An operator raises and lowers a load by pushing a sliding hand grip up or down. The grip passes that push to a force sensor above it. Heights are from the underside of the handle's floor.

- The grip slides on a vertical steel rod of 20 mm diameter. Stock lined bushes, 20 x 23 x 20 mm, are available.
- Free length of rod: from the floor to a clevis 155 mm below.
- Travel: 1.5 mm each way. The floor stops it upward; the heads of two shoulder screws stop it downward. The clevis must never be touched.
- The shoulder screws have M6 threads, 11 mm long, and stand 22 mm in front of the axis and 22 mm behind it.
- The sensor's rubber post has an M3 thread, 6 mm long, and stands 22 mm to the right of the axis and 8 mm to the front.
- An operator may lean on the grip with 300 N.
- Gloved and bare hands, coolant, two shifts; 150 a year.

The sensor should feel the hand and nothing else, so the grip must be light and slide freely. I turn it from acetal rod, which shrugs off coolant and isn't cold to hold. Two stock bushes, one near each end, keep it from tilting when it is pushed off centre. Their seat is bored to 22.96 mm, tighter than in metal, because plastic gives.

It is 150.5 mm long. In mid travel that leaves 1.5 mm under the floor and 3 mm above the clevis, so the foot still clears by 1.5 mm at the lower stop.

The hand holds a 48 mm waist. Both ends flare to 62 mm, so a wet glove can't slip off. The upper flare has a second job: the M6 threads reach 25 mm from the axis, which is outside the waist. It therefore stays at full width for 18 mm, deeper than the tapped holes. Leaning with 300 N puts 150 N on each screw, little for 11 mm of thread in acetal.

CAD program (build123d, mm):

```python
"""Grip. z = 0 is the handle's top, 203 mm above the underside of its floor; the front is toward -y."""

from build123d import *

TIGHT = 0.04
TIGHT_IN_POM = 0.08
BUSH_SEAT_D = 23
BUSH = (20.07, BUSH_SEAT_D + TIGHT, 20)  # bore, outside and length as sold: its seat closes it to 20.03
FLOOR_END = -203
ROD_END = -358
GRIP_D, GRIP_FLARE_D, GRIP_BORE = 48, 62, BUSH[1] - TIGHT_IN_POM
GRIP_PLAY, GRIP_FOOT_GAP = 1.5, 3
GRIP_TOP = FLOOR_END - GRIP_PLAY
GRIP_PEGS = [(0, -22), (0, 22)]
SENSOR_X = 22
SENSOR_TIP_Y = -8
DOWN = (Align.CENTER, Align.CENTER, Align.MAX)
CUT = Mode.SUBTRACT
PITCH = {3: 0.5, 4: 0.7, 5: 0.8, 6: 1, 8: 1.25, 10: 1.5, 12: 1.75, 16: 2, 24: 3}


def outline(points, plane=Plane.XY):
    """A polygon. A third figure rounds that corner, or chamfers it if it is negative."""
    area = sum(a[0] * b[1] - a[1] * b[0] for a, b in zip(points, points[1:] + points[:1]))
    with BuildSketch(plane) as sketch:
        Polygon(*[p[:2] for p in (points if area > 0 else points[::-1])], align=None)
        for x, y, size in (p for p in points if len(p) == 3):
            corner = sketch.vertices().sort_by_distance((x, y, 0))[0]
            fillet(corner, size) if size > 0 else chamfer(corner, -size)
    return sketch.sketch


def half_section(*points):
    """The (radius, z) outline of a turned piece. A third figure chamfers that corner, or rounds it if it is negative."""
    return outline([(p[0], p[1], -p[2]) if len(p) == 3 else p for p in points], Plane.XZ)


def tapped(d, depth):
    """The room of a blind tapped hole under z = 0, with its drilled run-out."""
    with BuildPart() as room:
        Cylinder(d / 2, depth, align=DOWN)
        Cylinder((d - PITCH[d]) / 2, depth + 2 * PITCH[d], align=DOWN)
    return room.part


top, end, flare = GRIP_TOP, ROD_END + GRIP_FOOT_GAP, GRIP_FLARE_D / 2
with BuildPart() as p:
    revolve(half_section((GRIP_BORE / 2, top, 0.5), (flare, top, 1), (flare, top - 18), (GRIP_D / 2, top - 30, -8), (GRIP_D / 2, end + 14, -8), (flare, end + 5), (flare, end, 1), (GRIP_BORE / 2, end, 0.5)), Axis.Z)
    with Locations((SENSOR_X, SENSOR_TIP_Y, top)):
        add(tapped(3, 8), mode=CUT)
    with Locations(*[(x, y, top) for x, y in GRIP_PEGS]):
        add(tapped(6, 13), mode=CUT)

result = p.part
```
